Under the deck of a crop-spraying drone, cable terminals and screw heads hang in the spray. They need a removable cover.

Datum: centre of the deck's flat underside, z down, tail toward -y.

- Fixing: M3 threads in the deck at (±52, ±120) mm.
- Cover the terminals, at (6.5, -63) and (26.5, -63) with lugs that reach z = 11.8 mm, and a cable saddle 46 mm wide and 14.5 mm deep, centred at (16.5, -100.5) and 8 mm long in y.
- Two battery leads leave toward the tail in a rubber bush, 29 mm wide and 13 mm deep with 4 mm lower corners, centred on x = 16.5. It ends at y = -116. The shell must come off with the leads connected.
- Screw heads 7.6 mm across at (±81, ±49) stay outside.
- A battery strap passes at z = 25.8 mm.
- Water that gets in must get out.
- Mist, sun and washing; no structural load. 200 a year.

This is a shallow tray with only splash to resist, so I vacuum-form it from 1.6 mm ASA, which stands up to sunlight. The tool is cheap enough for 200 a year.

The tray is 140 x 224 mm and 17 mm deep. Inside it is 15.4 mm deep, which clears the saddle by 0.9 mm, and 8.8 mm remains below it to the battery strap. Walls with 8 degrees of draft and a 4 mm bottom radius let the sheet draw and release.

A flat flange, 152 x 254 mm, meets the deck. Its long sides stop at x = ±76, just inside the neighbouring screw heads, and its ends take the four M3 screws in 3.4 mm holes.

The tail wall has a notch of the bush's own section, open toward the deck, so the shell drops away past the leads. The battery and its strap come out first: the shell must drop 14.5 mm to clear the saddle, and the strap leaves it only 8.8 mm. Two 3 mm holes in the floor, at y = ±90, drain it.

CAD program (CadQuery, mm):

```python
"""Lower shell. The origin is the brief's datum, but z points up here, so the tray lies at negative z."""

import cadquery as cq

CLEAR = {3: 3.4, 4: 4.5, 5: 5.5, 6: 6.6}  # clearance holes
TRAY, TRAY_H, TRAY_WALL, TRAY_DRAFT = (140, 224), 17, 1.6, 8
TRAY_FLANGE, TRAY_SCREW = (152, 254), (52, 120)
DRAIN_HOLE, DRAIN_HOLE_Y = 3, 90  # in the lower shell's floor
LEAD_X = 16.5
LEAD_BUSH = (29, 22, 13)
LEAD_BUSH_R = 4
SADDLE_Y = -100.5


def corners(x, y):
    return [(sx * x, sy * y) for sx in (1, -1) for sy in (1, -1)]


def lead_way(depth):
    """The section of the main leads' bush, hanging from z = 0."""
    return (
        cq.Sketch()
        .push([(0, -depth / 2)])
        .rect(LEAD_BUSH[0], depth)
        .reset()
        .vertices("<Y")
        .fillet(LEAD_BUSH_R)
        .reset()
    )


def tray_body(wall):
    """The lower shell as a solid, hanging from z = 0; with a wall, the room in it."""
    outline = (
        cq.Sketch()
        .rect(TRAY[0] - 2 * wall, TRAY[1] - 2 * wall)
        .vertices()
        .fillet(22 - wall)
        .reset()
    )
    return (
        cq.Workplane("XY")
        .placeSketch(outline)
        .extrude(wall - TRAY_H, taper=TRAY_DRAFT)
        .faces("<Z")
        .edges()
        .fillet(4 - wall)
    )


flange = cq.Workplane("XY").rect(*TRAY_FLANGE).extrude(-TRAY_WALL)
lead_slot = (
    cq.Workplane("XZ", origin=(LEAD_X, SADDLE_Y, 0))
    .placeSketch(lead_way(LEAD_BUSH[2]))
    .extrude(TRAY_FLANGE[1] / 4)
)

shell = (
    tray_body(0)
    .union(flange)
    .cut(tray_body(TRAY_WALL))
    .pushPoints(corners(*TRAY_SCREW))
    .hole(CLEAR[3])
    .pushPoints([(0, DRAIN_HOLE_Y), (0, -DRAIN_HOLE_Y)])
    .hole(DRAIN_HOLE)
    .cut(lead_slot)  # open, so that the shell comes off past the leads
)

result = shell
```
